A depth camera looks out through the sloping front of a robot's hood. Its lens block passes through a 27 × 37 mm opening in a dark, glossy window, and this part frames that opening.

Datum: the lens block's centre, on the window's outer face.
- Lens block: 26 × 36 mm. It stands 1 mm proud of the window.
- Camera case behind the hood: 54 × 60 mm, corners of 4 mm.
- Four M3 screws hold the camera from outside, at 22 mm across and 25 mm along from the centre. They pass through this part, the window and the hood's skin.
- Nothing may stand in front of the lenses.
- The look should match the window.
- Wiped by hand; 5 to 40 °C.
- Quantity: 20 a year.

To match a dark, glossy window, I cut the plate from dark acrylic sheet by laser. The beam leaves a clean edge that needs no finishing, and a flat plate needs no other step.

The sheet is 2 mm thick. The lens block stands 1 mm proud of the window, so its face ends 1 mm below the plate's. That spares it from flat things that slide over the plate, but not from wiping: a fingertip in a cloth reaches 1 mm down into an opening this wide, so the lenses need a clean, soft cloth.

The opening is 27 × 37 mm, 0.5 mm clear of the block on each side. It is open, with no pane, so nothing reflects into the lenses.

Outside, the plate repeats the camera's case: 54 × 60 mm with 4 mm corners. That frames the opening and leaves 3.3 mm of acrylic between each 3.4 mm screw hole and the edge. The camera's own four screws hold the plate, so it needs no glue and comes off with them. They are set with a threadlocker that does not craze acrylic.

The part in build123d (millimetres):

```python
"""Forehead plate."""

from build123d import *

ACRYLIC = 2
CLEAR = {3: 3.4, 4: 4.5, 5: 5.5, 6: 6.6, 8: 9}  # clearance holes
DEPTH_HOLES, DEPTH_W, DEPTH_L = [(x, y) for x in (-22, 22) for y in (-25, 25)], 26, 36
DEPTH_CASE = (54, 60, 4)  # wide, long and corner radius of the depth camera and of the plate over it


def holes(places, d, depth=6):
    with Locations(*places):
        Hole(d / 2, depth)


with BuildPart() as plate:
    with BuildSketch():
        RectangleRounded(*DEPTH_CASE)
        RectangleRounded(DEPTH_W + 1, DEPTH_L + 1, 2, mode=Mode.SUBTRACT)
    extrude(amount=ACRYLIC)
    holes(DEPTH_HOLES, CLEAR[3])

result = plate.part
```
